The heart of a fine positioning stage: it must turn the 30 µm stroke of a piezo stack into at least 100 µm of straight travel along y, without friction, under a 2 kg table load and up to 50 N along the travel. Datum is the centre of its 60 x 60 mm underside. The stack, 5 x 5 x 30 mm and 43 N/µm, lies along y at x 12, z 4.5; its front cap rocks on a 3 mm roller that this part holds, and an M5 x 0.5 screw from the rear face backs it at y 25. A 5 mm coil spring at x -12, z 4.5, backed by an M7 x 0.5 plug from the rear face, returns the motion with 70 N. The table, at z 9, has screws at x -16.5 and -8.5, y -25 and 10.5. A fixed 3 mm pin at (-12.5, 10.5) must stop the travel 0.1 mm either way from the middle; 2.5 mm locating pins stand at (-26.5, 1.5) and (27, 1.5). Four M4 heads at the corners need access. Six M3 screws come up from the base into the frame, at (-26, -10), (-26, 10), (16.5, -25.6), (21.5, 2), (3, 7) and (1.5, 25). A position sensor hangs underneath on M2 screws: its target on the carriage at x -12.5 and -5.1, y -21.9, its holder on the frame at x 7 and 11.5, y -19.8. A 16 mm wide socket block and its wires need the right side at y -11, in to x 19.5. The stack's leads need room beside it at y 12, out to x 19.5. 150 a year, 20 to 30 °C.

No friction means bending webs, and one piece means no joints to creep. Frame, carriage, lever and four guide leaves are cut in one 9 mm plate.

The lever's arms are 3.85 and 20.15 mm, so 30 µm becomes 157 µm free. That leaves room for what the webs and seats take back. The leaves are 0.35 mm thick. At the 0.1 mm stop their 11.8 mm straight part sees 155 MPa. The hinge, 0.7 mm thick and 4 mm long, hangs in tension: the spring's 440 N on 6 mm² is 73 MPa. With 50 N on the table, pushing the same way as the spring, it is 750 N and 125 MPa, and bending brings that to about 190 MPa. A 0.4 mm link pushes the carriage on its centre line.

The material is 42CrMo4, bought tempered to at least 750 MPa yield, so no heat treatment can warp the webs. The plate is drilled and ground while solid, and slotted last. Slots 2.7 mm wide let an end mill rough and then finish each web.

The stop is a 3.2 mm hole round the 3 mm pin. Moving parts are relieved by 0.4 mm underneath. One locating pin has a round hole, the other a slot. The corners are notched over the screw heads.

The model, in FreeCAD:

```python
"""Flexure body. Frame, four guide leaves, carriage, lever, pivot hinge and link, all in one plate.

The lever's arms are 5.2 to 1. Leaves, hinges and seats take back 28 %, so the stack's 30 um give 113 um.
The hinges work at 140 MPa, at about 190 MPa under 50 N along the travel, and reach 300 MPa when a hand pushes the table against the overload pin.
The solid stands on z 0, but AXIS_Z and ROLLER_PIN_TOP count from the underside of the 7 mm base below it."""

import FreeCAD as App
import Part
from FreeCAD import Vector


def square(half):
    return [(-half, -half), (half, -half), (half, half), (-half, half)]


SIDE = 60
HALF = SIDE / 2
EDGE_BREAK = 0.3
THREAD_BREAK = 0.2
PITCH = {2: 0.4, 2.5: 0.45, 3: 0.5, 4: 0.7, 6: 1}
PIN_D = 3
FINE_BASE_T = 7
BODY_T = 9
NOTCH, NOTCH_R = 9, 4
CARRIAGE_XS, CARRIAGE_YS = (-16.5, -8.5), (-25, 10.5)
CARRIAGE_SCREWS = [(x, y) for y in CARRIAGE_YS for x in CARRIAGE_XS]
BODY_SCREWS = [(-26, -10), (-26, 10), (16.5, -25.6), (21.5, 2), (3, 7), (1.5, 25)]
DOWELS = [(-26.5, 1.5), (27, 1.5)]
DOWEL_D = 2.5
DOWEL_PLAY = 0.03
DOWEL_SLOT_L, DOWEL_SLOT_DEPTH = 3.1, 4.5  # the second dowel stands in a slot that points at the first
OVERLOAD_AT, OVERLOAD_GAP = (-12.5, 10.5), 0.1  # a pin of the base stands in a reamed hole of the carriage
OVERLOAD_HOLE = PIN_D + 2 * OVERLOAD_GAP
SLOT_W, GAP_W = 2.7, 1.5
SLOT_R = SLOT_W / 2
FRONT_GAP_X = -1.25
CENTRE_X, SPINE_W = -12, 3  # the carriage's centre line
LEAF_Y, LEAF_L, LEAF_T = 16.2, 14.5, 0.35
STACK_X, AXIS_Z = 12, 11.5
STACK_POCKET_W, STACK_POCKET_END, CHASE_W, CHASE_END = 7, 25.5, 7, 19.5
PIVOT_T, PIVOT_L, LINK_T, LINK_FOOT, LINK_L = 0.7, 4, 0.4, -4, 11
LEVER_Y, LEVER_ROOT, LEVER_TIP, LEVER_END, LEVER_KNEES = -9.4, 5.4, 3, 15, (2, 4.5, 7.5)
CARRIAGE_LEFT, CARRIAGE_RIGHT, CARRIAGE_NOSE, TAIL_W, TAIL_Y = -20, -5, -7, 8, 21.1
BODY_RELIEF = 0.4
PIVOT_X = STACK_X - (STACK_POCKET_W + PIVOT_T) / 2
OUTER_Y, INNER_Y = LEAF_Y + LEAF_T / 2 + SLOT_R, LEAF_Y - LEAF_T / 2 - SLOT_R
LEAF_IN, LEAF_OUT = SPINE_W / 2 + SLOT_R, SPINE_W / 2 + LEAF_L - SLOT_R
HINGE_Y, LINK_Y = LEVER_Y + SLOT_R, LINK_FOOT + LINK_L - SLOT_R
LEVER_FRONT = LEVER_Y - LEVER_ROOT - SLOT_R
LINK_LEFT, LINK_RIGHT = CENTRE_X - LINK_T / 2 - SLOT_R, CENTRE_X + LINK_T / 2 + SLOT_R
LEAF_SLOTS = [[[(CENTRE_X + sx * LEAF_IN, sy * y), (CENTRE_X + sx * LEAF_OUT, sy * y)] for y in (INNER_Y, OUTER_Y)] for sy in (-1, 1) for sx in (-1, 1)]
SIDE_SLOT = [(CARRIAGE_LEFT - SLOT_R, -INNER_Y), (CARRIAGE_LEFT - SLOT_R, INNER_Y)]
TAIL_SLOT = [(CENTRE_X + s * (TAIL_W / 2 + SLOT_R), y) for s, y in ((-1, OUTER_Y), (-1, TAIL_Y + SLOT_R), (1, TAIL_Y + SLOT_R), (1, OUTER_Y))]
PIVOT_LEFT = PIVOT_X - PIVOT_T / 2 - SLOT_R
LEVER_REAR_SLOT = [
    (CARRIAGE_RIGHT + SLOT_R, INNER_Y), (CARRIAGE_RIGHT + SLOT_R, LINK_Y), (LINK_RIGHT, LINK_Y), (LINK_RIGHT, LINK_FOOT + SLOT_R),
    (PIVOT_LEFT, HINGE_Y + PIVOT_L), (PIVOT_LEFT, HINGE_Y)]
LEVER_FRONT_SLOT = [
    (LINK_LEFT, LINK_Y), (LINK_LEFT, LINK_FOOT - LEVER_TIP - SLOT_R), *zip(LEVER_KNEES, (-INNER_Y, -INNER_Y, LEVER_FRONT)),
    (LEVER_END + SLOT_R, LEVER_FRONT), (LEVER_END + SLOT_R, HINGE_Y), (STACK_X, HINGE_Y)]
CROSS_SLOT = [(CARRIAGE_NOSE + SLOT_R, -INNER_Y), (CARRIAGE_NOSE + SLOT_R, SLOT_W - INNER_Y)]
FREEING_SLOTS = [SIDE_SLOT, TAIL_SLOT, LEVER_REAR_SLOT, LEVER_FRONT_SLOT, CROSS_SLOT]
SIDE_GAP_Y = -OUTER_Y - SLOT_R + GAP_W / 2
GAPS = [[(FRONT_GAP_X, -OUTER_Y), (FRONT_GAP_X, -HALF - 1)], [(CENTRE_X - LEAF_OUT, SIDE_GAP_Y), (-HALF - 1, SIDE_GAP_Y)]]
RELIEFS = [  # x0, y0, x1, y1 of what moves, relieved on the underside
    (-HALF - 2, -HALF - 2, FRONT_GAP_X, SIDE_GAP_Y),
    (SIDE_SLOT[0][0], -HALF, FRONT_GAP_X, TAIL_Y + SLOT_R),
    (CENTRE_X - LEAF_OUT - SLOT_R, -OUTER_Y - 1, CENTRE_X + LEAF_OUT + SLOT_R, -INNER_Y + 1),
    (CENTRE_X - LEAF_OUT - SLOT_R, INNER_Y - 1, CENTRE_X + LEAF_OUT + SLOT_R, OUTER_Y + 1),
    (CARRIAGE_RIGHT, LEVER_FRONT - 1, LEVER_END + SLOT_W, HINGE_Y + PIVOT_L + SLOT_R + 1),
]
POCKET_R = 1.6
STACK_W = 5
ROLLER_PIN_OUT = 1
GLUE_PLAY = 0.03
ROLLER_PIN_Y, ROLLER_PIN_TOP = LEVER_Y + ROLLER_PIN_OUT - PIN_D / 2, AXIS_Z + STACK_W / 2
ZERO_D = 5
SPRING_SEAT_D, SPRING_SEAT_DEPTH = 5.2, 1
PLUG_D = 7
SENSOR_GAP = 0.25
SENSOR_THREAD = 4.4
ELECTRODE_T = 0.6
HOLDER_Y = -16.55
HOLDER_W = 3
HOLDER_SCREWS = [(x, -19.8) for x in (7, 11.5)]
TARGET_CHEEKS = (6, 2.5)
TARGET_FACES = [HOLDER_Y + s * (HOLDER_W / 2 + ELECTRODE_T + SENSOR_GAP) for s in (-1, 1)]
TARGET_SCREWS = [(x, TARGET_FACES[0] - TARGET_CHEEKS[0] / 2) for x in (-12.5, -5.1)]
ROUND_Y = -11
BLOCK_W = 16
BLOCK_PLAY = 0.2
SOCKET_POCKET_X = 19.5
COAX_Y = 12
UP = Vector(0, 0, 1)
FORWARD = Vector(0, -1, 0)


def level(spots, z):
    return [Vector(x, y, z) for x, y in spots]


def holes(mouths, into, d, depth, lead_in=0.0):
    """Plain holes from their mouths along a direction, with a chamfer at the mouth."""
    tools = [Part.makeCylinder(d / 2, depth, p, into) for p in mouths]
    if lead_in:
        tools += [Part.makeCone(d / 2 + lead_in, d / 2, lead_in, p, into) for p in mouths]
    return tools


def blind_threads(mouths, into, d, depth):
    """Blind tapped holes, as a rule drilled three pitches deeper than the thread."""
    return holes(mouths, into, d, depth) + holes(mouths, into, round(d - PITCH[d], 1), depth + 3 * PITCH[d])


def room(x0, y0, x1, y1, radius, height):
    """A block on z 0 with round upright edges."""
    box = Part.makeBox(x1 - x0, y1 - y0, height, Vector(x0, y0, 0))
    return box.makeFillet(radius, [e for e in box.Edges if e.BoundBox.ZLength > height / 2])


def rooms(boxes, radius, height):
    """Rectangles (x0, y0, x1, y1) with round corners, as one shape."""
    blocks = [room(*box, radius, height) for box in boxes]
    return blocks[0].multiFuse(blocks[1:]).removeSplitter()


def slot(start, end, width, height):
    """A slot with round ends about two centres."""
    a, b = Vector(*start, 0), Vector(*end, 0)
    along = (b - a).normalize() * (width / 2)
    side = Vector(-along.y, along.x, 0)
    outline = Part.Wire([
        Part.LineSegment(a - side, b - side).toShape(),
        Part.Arc(b - side, b + along, b + side).toShape(),
        Part.LineSegment(b + side, a + side).toShape(),
        Part.Arc(a + side, a - along, a - side).toShape(),
    ])
    return Part.Face(outline).extrude(Vector(0, 0, height))


def slots(paths, width, height):
    legs = [slot(start, end, width, height) for path in paths for start, end in zip(path, path[1:])]
    return legs[0].multiFuse(legs[1:]).removeSplitter()


def notched_plate():
    """The square with its corners cut away over the mounting screws."""
    plate = Part.makeBox(SIDE, SIDE, BODY_T, Vector(-HALF, -HALF, 0))
    return plate.cut([room(x - NOTCH, y - NOTCH, x + NOTCH, y + NOTCH, NOTCH_R, BODY_T) for x, y in square(HALF)])


BLOCK_POCKET_Y = (ROUND_Y - BLOCK_W / 2 - BLOCK_PLAY, ROUND_Y + BLOCK_W / 2 + BLOCK_PLAY)
SOCKET_POCKET = (SOCKET_POCKET_X, BLOCK_POCKET_Y[0], HALF + 3, BLOCK_POCKET_Y[1])
STACK_POCKET = (STACK_X - STACK_POCKET_W / 2, LEVER_Y, STACK_X + STACK_POCKET_W / 2, STACK_POCKET_END)
LEAD_CHASE = (STACK_X, COAX_Y - CHASE_W / 2, CHASE_END, COAX_Y + CHASE_W / 2)
BORE_Z, ROLLER_PIN_DEPTH = AXIS_Z - FINE_BASE_T, ROLLER_PIN_TOP - FINE_BASE_T

body = notched_plate()
body = body.makeChamfer(EDGE_BREAK, [e for e in body.Edges if e.CenterOfMass.z > BODY_T - 0.01])
body = body.cut(slots([*(path for pair in LEAF_SLOTS for path in pair), *FREEING_SLOTS], SLOT_W, BODY_T))
body = body.cut(slots(GAPS, GAP_W, BODY_T))
body = body.cut(room(*STACK_POCKET, SLOT_R, BODY_T))
body = body.cut(rooms([LEAD_CHASE, SOCKET_POCKET], POCKET_R, BODY_T))
body = body.cut(rooms(RELIEFS, POCKET_R, BODY_RELIEF))
body = body.cut(holes(level([*BODY_SCREWS, *CARRIAGE_SCREWS], 0), UP, 3, BODY_T))
body = body.cut(blind_threads(level([*TARGET_SCREWS, *HOLDER_SCREWS], 0), UP, 2, SENSOR_THREAD))
body = body.cut(holes([Vector(*DOWELS[0], 0)], UP, DOWEL_D + DOWEL_PLAY, BODY_T, EDGE_BREAK))
dowel_x, dowel_y = DOWELS[1]
dowel_shift = (DOWEL_SLOT_L - DOWEL_D - DOWEL_PLAY) / 2
body = body.cut(slot((dowel_x - dowel_shift, dowel_y), (dowel_x + dowel_shift, dowel_y), DOWEL_D + DOWEL_PLAY, DOWEL_SLOT_DEPTH))
body = body.cut(holes([Vector(*OVERLOAD_AT, BODY_RELIEF)], UP, OVERLOAD_HOLE, BODY_T, THREAD_BREAK))
body = body.cut(holes([Vector(STACK_X, ROLLER_PIN_Y, 0)], UP, PIN_D + GLUE_PLAY, ROLLER_PIN_DEPTH))
body = body.cut(holes([Vector(STACK_X, HALF, BORE_Z)], FORWARD, ZERO_D, HALF - STACK_POCKET_END + SLOT_R))
body = body.cut(holes([Vector(CENTRE_X, HALF, BORE_Z)], FORWARD, PLUG_D, HALF - TAIL_Y - SLOT_R))
body = body.cut(holes([Vector(CENTRE_X, TAIL_Y, BORE_Z)], FORWARD, SPRING_SEAT_D, SPRING_SEAT_DEPTH))

result = body.removeSplitter()
Part.show(result)
```
